A robot hand needs a soft, grippy face on its palm. Objects up to 3 kg lie on it and press with 30 N.

It covers a rigid PC-ABS carrier whose face is slightly crowned, about 65 mm wide at the wrist and 82 mm at the knuckles, and runs from 14 to 107 mm above the wrist collar's underside. Along both sides the skin ends at the joint with a metal back shell, which stands 1.1 mm outside the carrier; the two surfaces must be flush there.

The thumb passes through an opening from 53.3 to 76.6 mm above the same datum, starting 14.3 mm from the middle and running out to the thumb's side, where it widens up to about 80 mm. At the wrist the skin leaves the frame's foot free, 44 mm wide, and in front of the foot's middle the cable harness's connector, which is 14 mm wide and reaches 3.6 mm ahead of the foot.

It must not peel or creep. Indoor use, 400 a year.

A separate glove would creep under load, so the skin is TPE moulded straight onto the carrier. It must be a grade made to bond to PC-ABS, as ordinary TPE peels off it. It bonds over the whole face, and the carrier keeps it from shrinking.

The flush joint with the shell sets its thickness at 1.1 mm, and I keep that nearly all over, so it cools evenly.

For grip the face has five grooves across, six lengthwise and four small crosses. The long grooves are 0.7 mm wide and about 0.33 mm deep, which leaves nearly 0.8 mm of rubber under most of them and 0.7 mm where the face slopes near the knuckles. They are half-round, so no sharp corner starts a tear along them, and all are cut along the mould's pull. Their ends are drawn square and must be rounded before the mould is made.

The sides carry 3° of draft. The edge of the thumb's opening is bevelled at about 45° where it meets the palm's face. The bevel follows the face along the whole edge, round the palm's corner and down its side, and is 0.5 mm deep, which leaves 0.6 mm of rubber. A bevel that starts at one fixed depth would be wrong at both ends. At the opening's lower inner corner it would thin the rubber to under 0.1 mm, where the skin would start to peel. From about 33 mm off the middle outward it would run out and leave a square lip for the thumb to catch.

Round that opening the rubber ends 0.3 mm short of the carrier's edge. Swung right across the palm, the thumb has its side 14.3 mm from the middle, just where the opening starts, and it would pass a flush edge with less than 0.1 mm to spare. Set back, the rubber clears it by over 0.3 mm.

The model, in FreeCAD:

```python
"""Palm skin."""

import math
import FreeCAD as App
import Part
from FreeCAD import Vector

COLLAR_H = 13
PALM_ROWS = [(11, 32.6, -25.9, 22.5, 12), (21, 35.4, -26.1, 21.9, 12), (31, 37.9, -25.9, 21.3, 12), (42, 39.8, -25.5, 20.6, 11.6),
             (53, 41.1, -25.2, 20, 11.2), (64, 41.9, -25, 19.6, 10.8), (76, 42.3, -25, 19.1, 10.4), (87, 42.3, -24.4, 18.3, 10),
             (98, 42.3, -21.8, 17.1, 10), (109, 42.3, -16.6, 15.4, 9.6)]
PARTING_Y, SEAM, SIDE_DRAFT, MOULD_DRAFT, CROWN = -1, 0.3, 3, 0.7, 1
PALM_Z, HEEL_R = COLLAR_H + SEAM, 3.5
SKIN = 1.1
PALM_RIM = [(44, 105.2), (41, 104.6), (38.6, 102.3), (20.2, 103), (17.6, 106.8), (3, 107.3), (0, 104.2)]  # x, z of one half
NOTCH = [(14.3, 53.3), (38.6, 53.3), (47, 55.75), (47, 83.5), (37.4, 77.8), (32.4, 76.6), (14.3, 76.6)]
NOTCH_R = 2
NOTCH_BACK, NOTCH_BEVEL = 0.3, 0.5  # how far the rubber's edge stands back from the carrier's, and its bevel
GROOVE_R, CROSS_ARM = 0.36, 1.7
PALM_GROOVES = [((-33.4, 96.3), (0, 100), (33.1, 96.7)), ((-33.4, 93.2), (0, 97), (30.9, 93.8)), ((-33.4, 90.1), (0, 94), (29.1, 90.7)),
                ((-30.4, 87.9), (0, 91), (27.5, 88)), ((-28.7, 85.2), (0, 88), (26.9, 85)),
                ((-33.3, 85.1), (-31.3, 57), (-25.9, 30.4)), ((-29.5, 73.4), (-28, 53), (-23.4, 30.4)), ((-26.2, 75.6), (-25.1, 53), (-20.9, 30.4)),
                ((-22.7, 75.6), (-22.3, 53), (-18.4, 30.4)), ((-19, 75.6), (-19.5, 53), (-15.9, 30.4)), ((-15.1, 75.6), (-16.7, 53), (-13.4, 30.4))]
PALM_CROSSES = [(-29.6, 75.6), (-23.3, 27.1), (12.9, 22.5), (30.1, 86.9)]
FOOT_HALF = 22
FOOT_FRONT = -7


def tan(degrees):
    return math.tan(math.radians(degrees))


def mirrored(half):
    """A whole outline from its +x half."""
    return [*half, *[(-x, y) for x, y in reversed(half) if x]]


def outline(points, radii):
    """A closed wire through the points, each corner rounded with its radius."""
    corners = []
    for before, point, after, radius in zip(points[-1:] + points[:-1], points, points[1:] + points[:1], radii):
        if not radius:
            corners.append((point, None, point))
            continue
        u, v = (before - point).normalize(), (after - point).normalize()
        half = u.getAngle(v) / 2
        reach = radius / math.tan(half)
        middle = point + (u + v).normalize() * (radius / math.sin(half) - radius)
        corners.append((point + u * reach, middle, point + v * reach))
    edges = []
    for (start, middle, end), following in zip(corners, corners[1:] + corners[:1]):
        if middle is not None:
            edges.append(Part.Arc(start, middle, end).toShape())
        edges.append(Part.makeLine(end, following[0]))
    return Part.Wire(edges)


def groove(body, points, way, radius):
    """The room of a half-round groove, where rays from the points meet a body."""
    hits = []
    for point in points:
        inside = body.common(Part.makeLine(point, point + way * 28))
        hits.append(min((v.Point for v in inside.Vertexes), key=lambda p: p.dot(way)) - way * 0.03)
    curve = Part.BSplineCurve()
    curve.interpolate(hits)
    path = curve.toShape()
    along = path.tangentAt(path.FirstParameter)
    # The circle's seam lies outside the body
    out = along.cross(along.cross(way)).normalize()
    ring = Part.makeCircle(radius)
    ring.Placement = App.Placement(hits[0], App.Rotation(out, along.cross(out), along, "ZXY"))
    return Part.Wire([path]).makePipeShell([Part.Wire([ring])], True, False)


def palm_section(row, wall):
    """A section through the palm, a wall further in."""
    z, half, front, back, corner = row
    face_y = front + wall
    edge_y, rim_y = face_y + CROWN, PARTING_Y + wall
    x_at = lambda y: half - wall + tan(SIDE_DRAFT) * (y - PARTING_Y)
    flip = lambda p: Vector(-p.x, p.y, p.z)

    # The corner's arc touches the drafted side and the crown
    radius = corner - wall
    edge = Vector(x_at(edge_y), edge_y, z)
    crown_r = (edge.x ** 2 + CROWN ** 2) / (2 * CROWN)
    crown_centre = Vector(0, face_y + crown_r, z)
    draft = math.radians(SIDE_DRAFT)
    up = Vector(math.sin(draft), math.cos(draft), 0)
    inward = Vector(-math.cos(draft), math.sin(draft), 0)
    w = edge + inward * radius - crown_centre
    b = w.dot(up)
    t = -b - math.sqrt(b ** 2 - w.dot(w) + (crown_r - radius) ** 2)
    side_end = edge + up * t
    centre = side_end + inward * radius
    crown_end = crown_centre + (centre - crown_centre).normalize() * crown_r
    middle = centre + (side_end + crown_end - centre * 2).normalize() * radius

    rim = Vector(x_at(rim_y), rim_y, z)
    return Part.Wire([
        Part.makeLine(side_end, rim),
        Part.makeLine(rim, flip(rim)),
        Part.makeLine(flip(rim), flip(side_end)),
        Part.Arc(flip(side_end), flip(middle), flip(crown_end)).toShape(),
        Part.Arc(flip(crown_end), Vector(0, face_y, z), crown_end).toShape(),
        Part.Arc(crown_end, middle, side_end).toShape(),
    ])


def palm_body(wall=0.0):
    """The solid inside the cover's face; with a wall it runs past the parting, so that a cover is one body less another."""
    body = Part.makeLoft([palm_section(row, wall) for row in PALM_ROWS], True, False, False, 8)
    below = Part.makeBox(120, 80, 20, Vector(-60, -40, -20))
    below.rotate(Vector(0, 0, 0), Vector(1, 0, 0), -MOULD_DRAFT)
    below.translate(Vector(0, PARTING_Y, PALM_Z + wall))
    body = body.cut(below).Solids[0]
    bottom = min(body.Faces, key=lambda f: f.CenterOfMass.z)
    # All edges of the floor but the one at the parting
    edges = sorted(bottom.Edges, key=lambda e: e.CenterOfMass.y)[:-1]
    return body.makeFillet(HEEL_R - wall, edges)


def palm_openings(back=0.0):
    """What is cut from the palm cover along its pull: all above the rim, and the thumb's notch, with its edge so far back."""
    points = mirrored([(0, 120), (44, 120), *PALM_RIM])
    radii = [2.2 if 0.1 < abs(x) < 43 else 1 if (x, z) == PALM_RIM[-1] else 0 for x, z in points]
    rim = outline([Vector(x, 8, z + 25 * tan(MOULD_DRAFT)) for x, z in points], radii)
    above = Part.Face(rim).extrude(Vector(0, -1, -tan(MOULD_DRAFT)) * 38)

    floor = outline([Vector(x, 8, z) for x, z in NOTCH], [NOTCH_R] * len(NOTCH))
    walls = []
    for depth in (0, 36):
        wall = floor.makeOffset2D(back + (depth - 32) * tan(MOULD_DRAFT)).Wires[0]
        walls.append(wall.translated(Vector(0, -depth, 0)))
    notch = Part.makeLoft(walls, True, True)
    return above, notch


def foot_opening():
    """The gap in the palm cover's floor for the harness and for the frame's foot, on whose front the floor bears."""
    half = [(FOOT_HALF + 1.3, 6), (FOOT_HALF + 0.5, FOOT_FRONT), (8, FOOT_FRONT), (7.6, -12)]
    points = [Vector(x, y, PALM_Z - 1) for x, y in mirrored(half)]
    return Part.Face(Part.makePolygon(points + points[:1])).extrude(Vector(0, 0, 4.4))


def palm_skin_form():
    """The palm's outside with its grooves."""
    lines = [(Part.Arc(*[Vector(x, -30, z) for x, z in points]).toShape().discretize(15), GROOVE_R) for points in PALM_GROOVES]
    for x, z in PALM_CROSSES:
        lines += [([Vector(x + k * CROSS_ARM, -30, z) for k in (-1, 0, 1)], GROOVE_R - 0.05),
                  ([Vector(x, -30, z + k * CROSS_ARM) for k in (-1, 0, 1)], GROOVE_R - 0.1)]
    above, notch = palm_openings(NOTCH_BACK)
    body = palm_body()
    form = body.cut(notch)
    # From the notch's inner edge the bevel runs on along the whole smooth edge, and so follows the face
    inner = Part.Vertex(NOTCH[0][0], PALM_ROWS[5][2], PALM_ROWS[5][0])
    form = form.makeChamfer(NOTCH_BEVEL, [min(form.Edges, key=lambda e: e.distToShape(inner)[0])])
    form = form.cut([groove(body, points, Vector(0, 1, 0), radius) for points, radius in lines])
    return form.cut(above)


skin = palm_skin_form()
skin = skin.cut(palm_body(SKIN))
skin = skin.cut(foot_opening())

result = skin
Part.show(result)
```
